In a drone's outrunner motor, the cap joins the spinning magnet ring to the shaft and gives the propeller its seat. With z up from the motor's mounting face, a steel ring of 38 mm outside and 35 mm bore ends at z 21.5, fourteen magnets of 21 degrees each stand inside it from z 6 to z 20 and need even spacing, the 33 mm stator's windings reach z 21.5, and the shaft has a 5.03 mm seat above a shoulder at z 22.2, with the propeller to sit at z 26.5. It turns at up to 20,000 rpm, passes 0.58 N m, must let cooling air through, and is needed 12,000 times a year.

At 20,000 rpm, runout matters most. Crown, spigot and shaft bore are therefore turned in one chucking from 6061-T6 bar. The 5 mm bore presses on the 5.03 mm shaft seat and the cap rests on its shoulder.

The spigot is 34.96 mm across and bonds into the ring. Only its upper 1.5 mm is a full band, about 165 mm², and 0.58 N m makes 33 N there, or 0.2 MPa. Below that, fourteen milled seats of 21.6 degrees leave fingers 1.2 mm wide and 3 mm long. They space the magnets, so no jig is needed during bonding.

Six windows open the crown for air and leave spokes 2.6 mm wide. The underside is at z 22.2, which clears the windings by 0.7 mm. The crown thickens toward the middle, where a 15 mm boss carries the propeller. Anodising protects the finished cap.

The part in CadQuery (millimetres):

```python
"""Motor cap."""

import math
import cadquery as cq

STATOR_D = 33
STATOR_H = 14
STATOR_Z = 6
POLES = 14
AIR_GAP, MAGNET_ARC, BOND = 0.2, 21, 0.02
BELL_D, RING_H = 38, 15.5
RING_T = 1.5  # returns the flux of the 0.8 mm magnets
COMB_H, MAGNET_SEAT_ARC = 3, MAGNET_ARC + 0.6  # the cap's fingers space the magnets
RING_BORE = BELL_D - 2 * RING_T
CAP_UNDER, CAP_RIM, CAP_CROWN, CAP_TOP, CAP_BORE_D, CAP_SEAT_D, CAP_BEVEL = 22.2, 23.4, 24.6, 26.5, STATOR_D + 2 * AIR_GAP, 15, 1.2
SPOKES, SPOKE_W, WINDOW_R, WINDOW_CORNER = 6, 2.6, (8.5, 16.4), 1.6
SHAFT_D = 5
LEAD_IN, EDGE = 0.3, 0.15


def sector(radii, count, rib, corner, z, height):
    """One of so many openings between two radii, with ribs between them."""
    inner, outer = radii
    a, b = (math.pi / count - math.asin(rib / 2 / r) for r in radii)
    return (
        cq.Workplane("XY", origin=(0, 0, z))
        .moveTo(inner * math.cos(a), -inner * math.sin(a))
        .lineTo(outer * math.cos(b), -outer * math.sin(b))
        .threePointArc((outer, 0), (outer * math.cos(b), outer * math.sin(b)))
        .lineTo(inner * math.cos(a), inner * math.sin(a))
        .threePointArc((inner, 0), (inner * math.cos(a), -inner * math.sin(a)))
        .close()
        .extrude(height)
        .edges("|Z")
        .fillet(corner)
    )


def turned(profile):
    """A solid of revolution about z, from (radius, z) corners."""
    return cq.Workplane("XZ").polyline(profile).close().revolve(360, (0, 0, 0), (0, 1, 0))


bell, spigot, bore, seat = BELL_D / 2, RING_BORE / 2 - BOND, SHAFT_D / 2, CAP_SEAT_D / 2
foot, ring_top = STATOR_Z + STATOR_H - COMB_H, STATOR_Z + RING_H
near, flare = CAP_BORE_D / 2 - 2, math.tan(math.radians(MAGNET_SEAT_ARC / 2))

cap = turned([(bore, CAP_UNDER + EDGE), (bore + EDGE, CAP_UNDER), (CAP_BORE_D / 2, CAP_UNDER), (CAP_BORE_D / 2, foot), (spigot - LEAD_IN, foot), (spigot, foot + LEAD_IN), (spigot, ring_top), (bell, ring_top),
              (bell, CAP_RIM - CAP_BEVEL), (bell - CAP_BEVEL, CAP_RIM), (seat, CAP_CROWN), (seat, CAP_TOP), (bore, CAP_TOP)])

cap_window = sector(WINDOW_R, SPOKES, SPOKE_W, WINDOW_CORNER, foot, CAP_TOP - foot)
for i in range(SPOKES):
    cap = cap.cut(cap_window.rotate((0, 0, 0), (0, 0, 1), i * 360 / SPOKES))

magnet_seat = (
    cq.Workplane("XY", origin=(0, 0, foot))
    .polyline([(near, -near * flare), (bell, -bell * flare), (bell, bell * flare), (near, near * flare)])
    .close()
    .extrude(COMB_H)
)
for i in range(POLES):
    cap = cap.cut(magnet_seat.rotate((0, 0, 0), (0, 0, 1), i * 360 / POLES))

result = cap
```
